- Carries two cameras side by side in a robot's nodding head, and a circuit board between them.
- Datum: the head's middle plane, the nod axis, and the top of two side plates. These plates are 9 mm thick, centred 26.5 mm either side, with M4 threads 35 mm ahead of the axis and 35 mm behind it.
- Cameras: 50 mm wide, 56 mm high, 320 g at most. Their bodies reach from 80 mm ahead of the axis to 12 mm behind it. Their lens axes lie 69 mm either side of the middle, 2 mm above the plates' top. M3 threads underneath: two 46 mm ahead of the axis, 12 mm either side of the lens, and one level with it.
- Board: four standoffs, 34 × 78 mm apart, centred 8 mm ahead of the axis.
- Leads rise on the right, 57 mm out and 27 mm behind the axis, in a grommet for a 20 mm hole.
- Screw heads, 7 mm across, stand on the plates 66 mm ahead and behind.
- On each plate's outer face four more heads stand out 4 mm, 20 mm ahead of the axis and behind it, 15 and 28 mm below the plates' top.
- Between the plates a motor, from 32 mm behind the axis on, reaches to 0.75 mm below their top. A sensor board, 10 mm outside the left plate, ends 29.5 mm below their top.
- Knocks of 3 g.
- 100 a year.

The lenses lie almost level with the plates' top, but the cameras are 56 mm high, so their feet must hang 26 mm below it. One sheet bent like a hat does this: a web across the plates, two legs down and two wings out to 96 mm.

I use 2 mm aluminium, laser-cut, bent four times with the wings first, and anodised. At 3 g a camera presses on its wing with 9.4 N, 31 mm from the leg. The wing is 104 mm deep, so the stress is only 4 MPa and the wing itself bends about 0.02 mm.

The legs stand 6 mm clear of the side plates, 2 mm clear of the screw heads on their outer faces and 5 mm clear of the cameras. The web clears the motor by 0.75 mm, and the left wing clears the sensor board by 1.5 mm. The front edge stops 60 mm ahead of the axis, 2.5 mm short of the screw heads, so these can be reached with the cameras in place. The board's standoffs press into the web, and a 20 mm hole in the right wing takes the leads' grommet.

CAD program (FreeCAD, mm):

```python
"""Camera saddle."""

import math

import FreeCAD as App
import Part
from FreeCAD import Vector

LENS_X = 69
LENS_Z = 57
BOX_W = 44
SADDLE_PORT = (-57, 27)
SADDLE_PORT_D = 20
CHEEK_T = 9
CHEEK_TOP = 55
CHEEK_X = BOX_W / 2 + CHEEK_T / 2
CHEEK_TOP_Y = 35
SADDLE_T, SADDLE_WEB, SADDLE_END, SADDLE_Y = 2, 38, 96, (-60, 44)
CAMERA = (50, 92, 56)
CAMERA_SCREWS = [(-12, -46), (12, -46), (0, 0)]
STANDOFF_D = 4.2
STEPPER_HOLES = (17, 39)
TILT_BOARD_Y = -8
CLEAR = {3: 3.4, 4: 4.5, 5: 5.5, 6: 6.6, 10: 11}


def four(x, y):
    return [(x, y), (-x, y), (-x, -y), (x, -y)]


def bore(shape, z, points, d, depth):
    """Cut holes that go down from height z."""
    return shape.cut([Part.makeCylinder(d / 2, depth, Vector(x, y, z - depth)) for x, y in points])


def outline(points):
    """A face in XZ through (u, v) corners; a third figure rounds that corner."""
    corners = [Vector(p[0], 0, p[1]) for p in points]
    ends, arcs = [], []
    for k, (u, v, *radius) in enumerate(points):
        corner = corners[k]
        if not radius:
            ends.append((corner, corner))
            arcs.append(None)
            continue
        r = radius[0]
        back = (corners[k - 1] - corner).normalize()
        ahead = (corners[(k + 1) % len(corners)] - corner).normalize()
        half = back.getAngle(ahead) / 2
        start = corner + back * (r / math.tan(half))
        end = corner + ahead * (r / math.tan(half))
        middle = corner + (back + ahead).normalize() * (r / math.sin(half) - r)
        ends.append((start, end))
        arcs.append(Part.Arc(start, middle, end).toShape())
    edges = []
    for k, arc in enumerate(arcs):
        edges.append(Part.LineSegment(ends[k - 1][1], ends[k][0]).toShape())
        if arc:
            edges.append(arc)
    return Part.Face(Part.Wire(edges))


def folded(line, t):
    """The section of a sheet of thickness t round a centre line with bends of inner radius t."""
    line = [Vector(u, v, 0) for u, v in line]
    ways = [(b - a).normalize() for a, b in zip(line, line[1:])]
    left = [Vector(-w.y, w.x, 0) * (t / 2) for w in ways]
    sides = []
    for side in (1, -1):
        first = line[0] + left[0] * side
        last = line[-1] + left[-1] * side
        corners = [(first.x, first.y)]
        for k in range(1, len(ways)):
            inner = ways[k - 1].cross(ways[k]).z * side > 0
            p = line[k] + (left[k - 1] + left[k]) * (side / (1 + ways[k - 1].dot(ways[k])))
            corners.append((p.x, p.y, t if inner else 2 * t))
        corners.append((last.x, last.y))
        sides += corners[::side]
    return outline(sides)


def shifted(points, x, y):
    return [(u + x, v + y) for u, v in points]


SADDLE_DROP = CHEEK_TOP + SADDLE_T - (LENS_Z - CAMERA[2] / 2)
SADDLE = [(u * side, v + SADDLE_T / 2) for side in (-1, 1) for u, v in ((SADDLE_END, -SADDLE_DROP), (SADDLE_WEB, -SADDLE_DROP), (SADDLE_WEB, 0))[::-side]]
SADDLE_CAMERA_SCREWS = [p for x in (LENS_X, -LENS_X) for p in shifted(CAMERA_SCREWS, x, 0)]
TILT_STANDOFFS = shifted(four(*STEPPER_HOLES), 0, TILT_BOARD_Y)

section = folded(SADDLE, SADDLE_T).translated(Vector(0, SADDLE_Y[0], 0))
saddle = section.extrude(Vector(0, SADDLE_Y[1] - SADDLE_Y[0], 0))
saddle = bore(saddle, SADDLE_T, four(CHEEK_X, CHEEK_TOP_Y), CLEAR[4], SADDLE_T)
saddle = bore(saddle, SADDLE_T, TILT_STANDOFFS, STANDOFF_D, SADDLE_T)
saddle = bore(saddle, SADDLE_T - SADDLE_DROP, SADDLE_CAMERA_SCREWS, CLEAR[3], SADDLE_T)
saddle = bore(saddle, SADDLE_T - SADDLE_DROP, [SADDLE_PORT], SADDLE_PORT_D, SADDLE_T)

result = saddle
Part.show(result)
```
